Two motor leads cross behind the circuit board of a small classroom robot and must stay together, out of the pen's way.

- Each lead has five loose wires of Ø1.1, which bunch to about Ø3.2. The two bunches lie one above the other, 3.8 apart.
- Plugs 15 mm wide are already fitted at the wires' ends.
- The barrel of an upright pen passes 4.2 mm behind the bunches' centre line.
- There is nothing to fix the part to; the leads carry it.
- Pupils put it on last and take it off again to change a motor, using only their fingers.

300 are needed a year.

The plugs rule out a closed ring, because they can't be threaded through. I use an eye of 4 × 7.6 mm, which holds both bunches, with a gap of 1.0 mm in its lower end. A 1.1 mm wire has to be pressed through that gap, so the wires go in one by one and don't fall out again.

The walls are 1.2 mm, which makes the clip 6.4 mm wide. That leaves 1 mm to an upright pen. Above the eye is a solid grip 6 mm high for small fingers. The clip is only 4.8 mm long, so the leads can bend freely on either side.

It is printed in PETG lying on its side. The layers then follow the eye's outline, and the wall springs along them when a wire is pushed in.

The model, in CadQuery:

```python
"""Cable clip. An eye for both motor leads, with a grip above it."""

import cadquery as cq

WIRE_D = 1.1
CLIP_EYE = (4, 7.6)
CLIP_WALL = 1.2
CLIP_GRIP = 6
CLIP_L = 4.8

width, height = CLIP_EYE

eye = (
    cq.Workplane("XY")
    .rect(width, height)
    .extrude(CLIP_L)
    .edges("|Z")
    .fillet(1)
)

# The wires are slipped in one by one through this gap
gap = (
    cq.Workplane("XY")
    .center(0, -height / 2)
    .rect(WIRE_D - 0.1, 3 * CLIP_WALL)
    .extrude(CLIP_L)
)

clip = (
    cq.Workplane("XY")
    .center(0, (CLIP_GRIP - CLIP_WALL) / 2)
    .rect(width + 2 * CLIP_WALL, height + CLIP_WALL + CLIP_GRIP)
    .extrude(CLIP_L)
    .edges("|Z")
    .fillet(1.8)
    .cut(eye)
    .cut(gap)
)

result = clip
```
